Over the left drive wheel of a robot vacuum, a cover keeps dirt out of the inside, stops the sprung wheel arm and anchors its spring. Datum: robot centre at floor level; x left, y rearward, z up; mm.

- Tyre: 56 across, 57 once stretched over its rim, x 81 to 98, axle at y 26, z 28. It only drops from there.
- Arm: x 99 to 115, running forward from the axle. Its top edge must stop at z 43 at y 26, with 2 N at rest and shocks when the robot is set down.
- Spring: hooks on at x 105.5, y 38, z 55, and pulls forward with 5.2 N.
- Chassis rim: top at z 21, round an opening x 78 to 116, y up to 56 behind the wheel and 43 behind the arm. In front of the tyre it has no rim: the opening runs on to y -43, closed from below by a wheel cover with its top at z 12 and its rear edge at y -7.5 (y -0.5 inward of x 78). Screws of 2.6 at (72.5, 12), (72.5, 48) and (107, 49), each in a spigot 4.4 across and 0.8 high.
- Shell above: z 61 over the wheel, 63 over the spring's anchor.
- 60,000 a year.

The hood is one ABS moulding, open below, so that the core draws straight out. Over the wheel it is an arch of 31.5 mm radius with a 1.7 mm wall. That leaves 1.3 mm round the tyre and 1.5 mm under the shell. Over the arm a lower box is enough, with its roof at z 48.5.

In front of the tyre there is no rim to stand on. A front wall that ended at z 21, like the rest of the arch, would leave 9 mm open to dirt over the wheel cover. So that wall, and the arch's inner side wall as far back as y -1, run down to z 12.5. The front wall stands just behind the cover's rear edge, with a slit of about 1.5 mm between them. Under the arm about 6 mm stay open for its swing, so some dust can still get in at both places.

Inside the box a 2 mm rib, 14 mm wide, comes down to z 43 and stops the arm right beside the axle, where the wheel's load arrives.

The spring hooks round a post on the box's roof, 3 x 3.5 mm at its root. The pull acts 6.5 mm up: 5.2 N x 6.5 mm on a section modulus of 6.1 mm³ gives 5.5 MPa, low enough for ABS under a lasting load. The post ends 0.9 mm under the shell, and the hook would have to climb 7 mm to slip off.

Three feet, 2.4 mm thick, have seats for the spigots, which place the hood before it is screwed down.

CAD program (CadQuery, mm):

```python
"""Left wheel hood."""

from math import acos, asin, atan2, cos, degrees, hypot, radians, sin, tan

import cadquery as cq

WALL = 2
DRAFT = 0.6
CLEAR_D = 2.9
SPIGOT_D = 4.4
TOP_Z = 72
MODULE = 0.5
PINION_TEETH = 10
AXLE_Y = 26
TYRE_D = 56
AXLE_Z = TYRE_D / 2
ARM_X = 99
ARM_TILT = 7
AXLE_END_R = 15
MOTOR_END_R = 13
WHEEL_TEETH, STEP_TEETH, OUTPUT_TEETH = (26, 34, 40), 12, 48
WHEEL_STAGES = list(zip((PINION_TEETH, STEP_TEETH, STEP_TEETH, STEP_TEETH), (*WHEEL_TEETH, OUTPUT_TEETH)))
ARM_L = sum(MODULE * (a + b) / 2 for a, b in WHEEL_STAGES)
SPRING_X = 105.5
ANCHOR_Y = 38
BAY_X0 = 78.3
BAY_X1 = 99.5
BAY_X2 = 115.7
ARM_BAY_Y = 43
COAMING_Z, HOOD_ROOF_Z, HOOD_R, HOOD_SCREWS = 21, 48.5, 31.5, [(72.5, 12), (72.5, 48), (107, 49)]
HOOD_FRONT_Y, HOOD_FRONT_Z = -1, 12.5  # before this y there is no rim, and the arch runs down to the wheel cover
RECESS_Z = 63


def polar(r, angle, centre=(0, 0)):
    return centre[0] + r * cos(radians(angle)), centre[1] + r * sin(radians(angle))


def lean(height, draft=DRAFT):
    return height * tan(radians(draft))


def block(x0, x1, y0, y1, z0, z1, draft=DRAFT, r=0):
    """A rectangle at z0, extruded to z1 and narrowing by the draft; r rounds its corners."""
    outline = cq.Sketch().rect(x1 - x0, y1 - y0)
    if r:
        outline = outline.vertices().fillet(r)
    return (
        cq.Workplane("XY", origin=((x0 + x1) / 2, (y0 + y1) / 2, z0))
        .placeSketch(outline)
        .extrude(z1 - z0, taper=draft)
    )


def belt(plane, a, ra, b, rb):
    """Two circles and what lies between their outer tangents."""
    way = degrees(atan2(b[1] - a[1], b[0] - a[0]))
    spread = degrees(acos((ra - rb) / hypot(b[0] - a[0], b[1] - a[1])))
    return (
        plane.moveTo(*polar(ra, way + spread, a))
        .threePointArc(polar(ra, way + 180, a), polar(ra, way - spread, a))
        .lineTo(*polar(rb, way - spread, b))
        .threePointArc(polar(rb, way, b), polar(rb, way + spread, b))
        .close()
    )


def holes(points, d, z0, z1):
    return cq.Workplane("XY", origin=(0, 0, z0)).pushPoints(points).circle(d / 2).extrude(z1 - z0)


def hood_arch(r):
    foot = lean(AXLE_Z - HOOD_FRONT_Z + 2, 2)
    return belt(cq.Workplane("YZ"), (AXLE_Y, AXLE_Z), r, (AXLE_Y, HOOD_FRONT_Z - 2), r + foot).extrude(150)


def make_wheel_hood():
    wall, front = 1.7, AXLE_Y - HOOD_R
    room = hood_arch(HOOD_R - wall).intersect(
        block(BAY_X0 - 0.1, BAY_X1 + 0.3, -50, 100, HOOD_FRONT_Z - 1, TOP_Z)
    )
    hood = hood_arch(HOOD_R).intersect(
        block(BAY_X0 - wall - 0.1, BAY_X1 + wall + 0.3, -50, 100, HOOD_FRONT_Z, TOP_Z)
    )
    end_x = BAY_X1 - 1.5  # the front wall's lower part ends beside the arm
    hood = (
        hood.cut(block(60, 110, HOOD_FRONT_Y, 70, HOOD_FRONT_Z, COAMING_Z))  # the rest stands on the rim
        .cut(block(end_x, 110, -10, 70, HOOD_FRONT_Z, COAMING_Z))
        .union(
            block(BAY_X1 - 1, BAY_X2 + wall + 0.2, front + 0.5, ARM_BAY_Y + wall + 0.2, COAMING_Z, HOOD_ROOF_Z, r=1.5)
        )
    )
    for x, y in HOOD_SCREWS:
        root = (BAY_X0, y) if x < BAY_X0 else (x - 3, ARM_BAY_Y)
        hood = hood.union(
            belt(cq.Workplane("XY", origin=(0, 0, COAMING_Z)), (x, y), 3.5, root, 3.5).extrude(2.4)
        )
    hood = hood.cut(room).cut(
        block(BAY_X1 - 1.2, BAY_X2 + 0.2, front - 5, ARM_BAY_Y + 0.2, COAMING_Z, HOOD_ROOF_Z - wall)
    )

    # the arm's upper stop
    slope = asin((AXLE_END_R - MOTOR_END_R) / ARM_L) - radians(ARM_TILT)
    stop_z = AXLE_Z + AXLE_END_R / cos(slope)
    hood = hood.union(block(ARM_X + 3, BAY_X2 + 0.5, AXLE_Y, AXLE_Y + WALL, HOOD_ROOF_Z - wall, stop_z))

    # the spring's post
    top = RECESS_Z - 0.9
    hood = hood.union(
        block(SPRING_X - 1.5, SPRING_X + 1.5, ANCHOR_Y - 1.6, ANCHOR_Y + 1.9, HOOD_ROOF_Z, top, 1.5)
    )

    return hood.cut(holes(HOOD_SCREWS, CLEAR_D, COAMING_Z, COAMING_Z + 2.4)).cut(
        holes(HOOD_SCREWS, SPIGOT_D + 0.2, COAMING_Z, COAMING_Z + 0.8)
    )


result = make_wheel_hood()
```
